- A cross wall in a robot's turning frame. It leads load from two side walls into the platform, which is bolted to a ring of 130 to 176 mm radius, with its screws at 158 mm.
- Datum: platform top, swivel axis. The wall's middle stands 69 mm ahead of the axis.
- Side walls: inner faces 215 mm left and right.
- A moving toothed belt crosses the wall's plane between 36 mm on one side and 83 mm on the other, from 26 to 46 mm high.
- A sheet belt guard lies on top at 103 mm, held by M5 screws at 55 mm on the first side and 100 mm on the other.
- Load: up to 35 kN up or down from each side wall.
- 150 a year, indoors.

The load enters at the ends and leaves where the platform is bolted to its ring, about 142 mm from the middle. Between those places the wall must be deep. Nearer the middle the belt needs a gap. The bending runs on across it when both ends are loaded alike, but the platform closes the gap from below, so there the wall can be cut away in part.

I laser cut it from 12.7 mm S235, 430 mm wide and 103 mm high, and weld it to platform and side walls. If the platform adds nothing, 35 kN over a 73 mm lever gives 2.56 kN m, and 2.56 × 10⁶/(12.7 × 103²/6) = 114 MPa.

The arch runs from -45 to 92 mm and is 53 mm high. That leaves about 9 mm beside the belt and 7 above it. The 50 mm bridge over the arch ties the two legs and carries the guard. Alone it would see 2.56 × 10⁶/(12.7 × 50²/6) = 484 MPa, far over the yield point, so here the platform must help. It is 19 mm thick and welded to both legs, and its middle lies 87.5 mm below the bridge's: 2.56 kN m over that distance is 29 kN, or 46 MPa in the bridge. Ends loaded opposite ways are worse: 35 × 73/142 = 18 kN of shear then crosses the 137 mm gap. Alone the bridge would bend with 18 kN × 68.5 mm = 1.23 kN m, or 233 MPa, right at the yield point of 235. A 100 mm strip of the platform is 0.44 times as stiff as the bridge and takes 30% of that. This leaves 162 MPa, and the pull between bridge and platform adds 8. These 170 MPa at the arch's corners are the wall's highest stress, and a crack would start there first. Two M5 threads are tapped into its top edge, at -55 and 100 mm, over the legs.

The model, in build123d:

```python
"""Front rib. x runs across from the swivel axis, negative on the side where the belt reaches 36; y is the height above the floor, with the platform's top at 377.05."""

import math
from build123d import *

PLATE_13 = 12.7
PLATE_19 = 19.05
PLATFORM_Z = 358
FLOOR_Z = PLATFORM_Z + PLATE_19
WALL_Y = 215
RIB_WALL_TOP = 480
RIB_ARCH_Y, RIB_ARCH_Z = (-45, 92), 430  # over the swivel belt
SWIVEL_GUARD_YS = (-55, 100)
CUT = Mode.SUBTRACT
PITCH = {3: 0.5, 4: 0.7, 5: 0.8, 6: 1, 8: 1.25, 10: 1.5, 12: 1.75}  # ISO coarse threads
TAP_DRILL = {3: 2.5, 4: 3.3, 5: 4.2, 6: 5, 8: 6.8, 10: 8.5, 12: 10.2}


def grid(xs, ys):
    return [(x, y) for x in xs for y in ys]


def outline(corners):
    """A face through corners (x, y), or (x, y, radius) where they are rounded."""
    edges, ends = [], []
    for before, here, after in zip(corners[-1:] + corners[:-1], corners, corners[1:] + corners[:1]):
        p, radius = Vector(*here[:2]), here[2] if here[2:] else 0
        a, b = (Vector(*before[:2]) - p).normalized(), (Vector(*after[:2]) - p).normalized()
        half = math.radians(a.get_angle(b)) / 2
        run = radius / math.tan(half)
        ends.append((p + a * run, p + (a + b).normalized() * (radius / math.sin(half) - radius), p + b * run) if radius else (p, None, p))
    for (start, middle, end), following in zip(ends, ends[1:] + ends[:1]):
        if middle is not None:
            edges.append(Edge.make_three_point_arc(start, middle, end))
        if (following[0] - end).length > 1e-6:
            edges.append(Edge.make_line(end, following[0]))
    face = Face(Wire(edges))
    return face if face.normal_at().Z > 0 else -face


def revolved(profile, plane=Plane.XY):
    """A body of revolution about the plane's normal, from corners (radius, height)."""
    return plane * Solid.revolve(Plane.XZ * outline(profile), 360, Axis.Z)


def pattern(shape, spots, plane):
    return [plane * Pos(*spot) * shape for spot in spots]


def tapped(size, depth, spots, plane=Plane.XY):
    """Blind tapped holes: the thread, three pitches of core hole and the drill's point."""
    core, deep = TAP_DRILL[size] / 2, depth + 3 * PITCH[size]
    return pattern(revolved([(0, 0), (size / 2, 0), (size / 2, -depth), (core, -depth), (core, -deep), (0, -deep - core * math.tan(math.radians(20)))]), spots, plane)


def facing_y(y, way=1):
    """A face that looks along y or -y; its first axis is the piece's x."""
    return Plane((0, y, 0), (1, 0, 0), (0, way, 0))


def flat(corners, thickness, *cuts):
    """A plate cut to an outline, lying on z = 0, less its holes."""
    with BuildPart() as plate:
        with BuildSketch():
            add(outline(corners) if isinstance(corners, list) else corners)
        extrude(amount=thickness)
        for cut in cuts:
            add(cut, mode=CUT)
    return plate.part


left, right = RIB_ARCH_Y
corners = [(-WALL_Y, FLOOR_Z), (left, FLOOR_Z), (left, RIB_ARCH_Z, 5), (right, RIB_ARCH_Z, 5), (right, FLOOR_Z), (WALL_Y, FLOOR_Z), (WALL_Y, RIB_WALL_TOP), (-WALL_Y, RIB_WALL_TOP)]

result = flat(corners, PLATE_13, tapped(5, 12, grid(SWIVEL_GUARD_YS, [-PLATE_13 / 2]), facing_y(RIB_WALL_TOP)))
```
